The hub of a robot's lower arm has an open window, through which the fitter reaches the screws of the shoulder reducer. It needs a lid that also guides the arm's cables. Take the hub's axis and its machined face as datum. The window is 164 mm across, and the face is flat out to about 195 mm, where the casting rounds off. Four M5 threads lie on a 178 mm circle at 45°. In the middle sits a bought guide in which a cable conduit turns as the arm swings; it snaps into a 52 mm hole in 3 mm sheet. The conduit's drag is slight. The lid must keep dust and spatter out, and it rides on an arm whose weight matters. 100 a year.

Only the conduit's slight drag loads this lid, so weight and a tight joint decide. I take 5052 aluminium sheet, 3 mm thick as the guide asks, about a third of the weight of steel. Laser cutting makes it in one go, with no bend.

The disc is 196 mm across. That covers the flat of the hub and leaves a rim 16 mm wide round the window, room for the screws and, on the 4 mm between their holes and the window, a bead of liquid gasket. There it also stops dust that creeps in under the screw heads. The holes are 5.5 mm and lie 9 mm from the edge.

The 52 mm hole is exactly in the middle. The conduit then enters on the shoulder's own axis and only twists when the arm swings. The sheet itself stops the spatter. Powder coating protects the face from corrosion only, and hot spatter will scorch it in spots.

The model, in OpenSCAD:

```openscad
// Shoulder cover.

$fn = 192;

CLEAR_5 = 5.5;  // ISO 273 medium
CONDUIT_HOLE = 52;
HUB_D = 216;
HUB_RIM = 19;
COVER_T = 3;

module hub_cover_screws(d) {
    for (k = [0 : 3])
        rotate(45 + k * 90)
            translate([d / 2 - HUB_RIM, 0])
                circle(d = CLEAR_5);
}

linear_extrude(COVER_T)
    difference() {
        circle(d = HUB_D - 20);
        hub_cover_screws(HUB_D);
        circle(d = CONDUIT_HOLE);
    }
```
